Each leg of our standing display animal ends in a plate that bolts it to the base, so that the figure can be lifted off again. We need 80 a year, for left and right legs alike.

Datum: the point where the leg's axis meets the plate's top. The leg is a 30 mm square tube, welded on, which leans 12° toward the animal's middle as it rises. Below lies a 12 mm steel pad, which will be tapped to your pattern. The deck's opening reaches 65 mm to each side, 110 mm ahead and 40 mm behind. Plate and fastener heads together may stand 20 mm above the pad. In one leg a cable climbs inside the tube, through a rubber sleeve 18.3 mm across.

Worst load: 800 N down with 50 N m sideways. Bolts are tightened with a socket from above.

One flat pattern has to serve both sides, so I make a plain plate that can be turned over: S355, 6 mm thick, 100 x 120 mm, laser-cut with no second operation.

Four 11 mm holes take M10 bolts. Three sit on a 70 x 90 mm rectangle. The fourth, on the inner side at the rear, moves 40 mm forward. There the tube leans over the plate, and 60 mm up it has come 13 mm closer, into the path of a socket.

The side load gives 50 N m / 70 mm = 714 N at the bolts. On a 25 mm lever from the weld, with 50 mm of plate width working, that is 60 MPa.

The 18 mm hole under the tube grips the cable's sleeve. In the other legs it lets the welding gas out. The plate reaches 25 mm behind the leg's axis, which leaves 10 mm for the rear weld.

The model, in CadQuery:

```python
"""Foot plate, drawn for a left leg: -y is ahead and +x is outward.
The origin is the middle of its underside; the leg's axis meets its top at (0, 35, 6)."""

import cadquery as cq

FOOT = (100, 120)
FOOT_T = 6
FOOT_BOLTS = [(35, 45), (35, -45), (-35, -45), (-35, 5)]  # M10 of a left foot; the last stands ahead of the leaning post, in reach of a socket
FOOT_AHEAD = 35
HARNESS_HOLE = 18
CLEAR = {3: 3.4, 4: 4.5, 5: 5.5, 6: 6.6, 8: 9, 10: 11}  # clearance holes
thick = FOOT_T
bolt = CLEAR[10]

plate = (
    cq.Workplane("XY")
    .rect(*FOOT)
    .extrude(thick)
    .edges("|Z")
    .fillet(12)
)
bolt_holes = cq.Workplane("XY").pushPoints(FOOT_BOLTS).circle(bolt / 2).extrude(thick)
harness_hole = cq.Workplane("XY").center(0, FOOT_AHEAD).circle(HARNESS_HOLE / 2).extrude(thick)

result = plate.cut(bolt_holes).cut(harness_hole)
```
